Each front corner of a driverless warehouse vehicle has a light strip that shows people where it is heading. This part covers the light from behind a window in the painted steel band round the nose.

- The band's inner face has a radius of 142.5 there.
- The window is 23 high and spans 52° of the corner. Its middle is 21 above the steel shelf inside the band.
- LEDs face outward at a radius of 131, over the same 52°.
- The light should look like an even bar, not a row of dots.
- It must keep dust out and take a knock from a passing tote.
- Two on each vehicle, 400 a year.

To turn dots into a bar the cover has to scatter light, so I choose opal acrylic. It is 3 mm thick, and there are 8.5 mm of air between it and the LEDs for the light to spread.

The shape is a plain strip curved one way. It is laser-cut flat, about 140 x 33, and bent hot over a form. At 400 a year a simple form is enough, where an injection mould would not pay.

Its outside radius of 142.5 matches the band, so it sits flat against the steel. It spans 57° and is 33 high. That gives a border of 5 mm above and below the window and about 6 mm at each end, wide enough for a continuous line of elastic adhesive that keeps dust out. A knock from outside pulls on that adhesive, so a trial has to show that it holds.

CAD program (CadQuery, mm):

```python
"""Lens, about the axis of the band's corner; z = 0 is the window's middle, 21 above the shelf."""

import math
import cadquery as cq

cowl_r = 150
band_t = 2
band_inset = 5.5
lens_t, lens_h, lens_arc = 3, 33, 57


def sin(a):
    return math.sin(math.radians(a))


def cos(a):
    return math.cos(math.radians(a))


band_r = cowl_r - band_inset


def sector(r, t, arc):
    """Section of a rolled strip about +x, r inside."""
    a, b, c, d = [(q * cos(arc / 2), s * q * sin(arc / 2)) for q, s in ((r, -1), (r + t, -1), (r + t, 1), (r, 1))]
    return (
        cq.Workplane("XY")
        .moveTo(*a)
        .lineTo(*b)
        .threePointArc((r + t, 0), c)
        .lineTo(*d)
        .threePointArc((r, 0), a)
        .close()
    )


lens = sector(band_r - band_t - lens_t, lens_t, lens_arc).extrude(lens_h / 2, both=True)

result = lens
```
